- Closes the top of a sheet cover on the side of a robot's turret, below the gearbox, so that dust and fingers stay out.
- Datum: outer face of the turret's side wall, and the cover's top edge.
- Side wall: 62 mm wide, two M3 threads 5 deep, 15 mm either side of its middle, 7.5 below the cover's edge.
- Cover: inner face 30.8 mm out from the wall. Its front wall is 31 mm ahead of the middle, with a 45° corner of about 16 mm. Behind the side wall it runs on into a rear housing, which is open to the front above the cover's edge, 30.8 mm wide and 47 high.
- Gearbox barrel: 42 mm diameter, axis 25.5 above the cover's edge.
- Motor and sensor leads, up to 3 mm thick, have to get down at the rear outer corner.
- It carries no load. Black, to match the motor.
- One on each side of the turret, which mirror each other: 2,000 a year.

A lid without load needs two folds: a flat top, with a flange to screw it on and a panel that shuts off the rear housing. I use 1.2 mm 5052, laser-cut, bent twice and powder coated black.

The top lies level with the cover's edge, 4.5 mm below the gearbox barrel. It reaches 30.4 mm out and is 61.2 mm long, which leaves 0.4 mm to the cover's front and outer walls. That gap takes up folding errors and paint, and the cover can be pulled off without touching the shelf.

The flange points down, 12 mm deep, and lies on the side wall. Its two 3.4 mm holes are 7.5 below the top, so the screws are hidden once the cover is on.

Both outer corners are cut off by 15.5 mm. The front cut follows the cover's slanted corner. The rear one is the opening for the leads.

A flat top alone would not keep fingers out at the rear. It ends 30.6 mm behind the middle, and a finger would get in over it through the open front of the rear housing, 30.8 mm wide and 47 high. So a panel 30 mm wide folds up from the rear edge to 44 mm above the top, with its front face 32 mm behind the middle, 11 mm clear of the gearbox barrel. The 3 mm left above it clear the rim of the air tube's grommet in the housing's roof. The leads go down in front of the panel through the cut corner, which lets through about 10 mm, less than a 12 mm finger.

The panel's root is 11.3 mm wide, between the flange's bend and the lead cut. A push of 10 N at the top edge puts about 165 MPa in it, and 5052-H32 yields at about 190.

The panel makes a left and a right shelf, 1,000 of each a year. One blank serves both, bent the opposite way. The program builds the right one, seen from behind the robot.

I ask two things of the turret's designer. The sensor beside the left gearbox comes in from behind, so it has to be fitted before the shelf. The leads have to be led down in front of the panel and back under it, not straight into the housing.

CAD program (FreeCAD, mm):

```python
"""Skirt shelf, the right one seen from behind; the left one is its mirror image."""

import FreeCAD as App
import Part
from FreeCAD import Vector
import math

SHEET = 1.2
BEND_R = 1.2
CLEAR = {3: 3.4, 4: 4.5, 5: 5.5}
PANEL_PLAY = 0.4
CHEEK_IN = 30
CHEEK = 8
CHEEK_HALF = 31
CHEEK_OUT = CHEEK_IN + CHEEK
SKIRT_HALF = 70
SHELF_LENGTH, SHELF_WIDE, SHELF_CORNER = 2 * (CHEEK_HALF - PANEL_PLAY), SKIRT_HALF - SHEET - PANEL_PLAY - CHEEK_OUT, 15.5
SHELF_FLANGE = 12
SHELF_SCREWS = [(x, -7.5) for x in (-15, 15)]
PANEL_X, PANEL_HIGH, PANEL_FOOT = 32, 44, BEND_R + SHEET  # front face behind the middle; top edge and foot above the shelf
PANEL_ROOT = (BEND_R + 2 * SHEET, SHELF_WIDE - SHELF_CORNER)  # between the flange's bend and the lead cut


def folded(first, corner, last):
    """The section of a folded sheet whose outside runs through the points, with a square bend at the corner."""
    u = (first - corner).normalize()
    v = (last - corner).normalize()
    radius = BEND_R + SHEET
    center = corner + (u + v) * radius
    outward = (u + v) * (-1 / math.sqrt(2))
    outer = [corner + u * radius, center + outward * radius, corner + v * radius]
    inner = [center - u * BEND_R, center + outward * BEND_R, center - v * BEND_R]
    return Part.Face(Part.Wire([
        Part.LineSegment(first, outer[0]).toShape(),
        Part.Arc(*outer).toShape(),
        Part.LineSegment(outer[2], last).toShape(),
        Part.LineSegment(last, last + u * SHEET).toShape(),
        Part.LineSegment(last + u * SHEET, inner[0]).toShape(),
        Part.Arc(*inner).toShape(),
        Part.LineSegment(inner[2], first + v * SHEET).toShape(),
        Part.LineSegment(first + v * SHEET, first).toShape(),
    ]))


def shelf_plan(start, end):
    """From above, between two distances from the cheek; the leads go down through the rear corner."""
    half = SHELF_LENGTH / 2
    points = [
        Vector(-half, start, 0),
        Vector(half, start, 0),
        Vector(half, end - SHELF_CORNER, 0),
        Vector(half - SHELF_CORNER, end, 0),
        Vector(-half + SHELF_CORNER, end, 0),
        Vector(-half, end - SHELF_CORNER, 0),
    ]
    return Part.Face(Part.makePolygon(points + points[:1]))


left = -SHELF_LENGTH / 2
section = folded(Vector(left, 0, -SHELF_FLANGE), Vector(left, 0, 0), Vector(left, SHELF_WIDE, 0))
shelf = section.extrude(Vector(SHELF_LENGTH, 0, 0))
shelf = shelf.common(shelf_plan(0, SHELF_WIDE).extrude(Vector(0, 0, -SHELF_FLANGE)))

# the panel that keeps fingers out of the rear housing: its root, then its full width above the bend
start, end = PANEL_ROOT
section = folded(
    Vector(PANEL_X + SHEET, start, PANEL_HIGH),
    Vector(PANEL_X + SHEET, start, -SHEET),
    Vector(0, start, -SHEET),
)
root = section.extrude(Vector(0, end - start, 0))
panel = Part.makeBox(SHEET, SHELF_WIDE - PANEL_PLAY, PANEL_HIGH - PANEL_FOOT, Vector(PANEL_X, PANEL_PLAY, PANEL_FOOT))
shelf = shelf.fuse(root).fuse(panel).removeSplitter()

for x, z in SHELF_SCREWS:
    shelf = shelf.cut(Part.makeCylinder(CLEAR[3] / 2, 2 * SHEET, Vector(x, SHEET, z), Vector(0, -1, 0)))

result = shelf
Part.show(result)
```
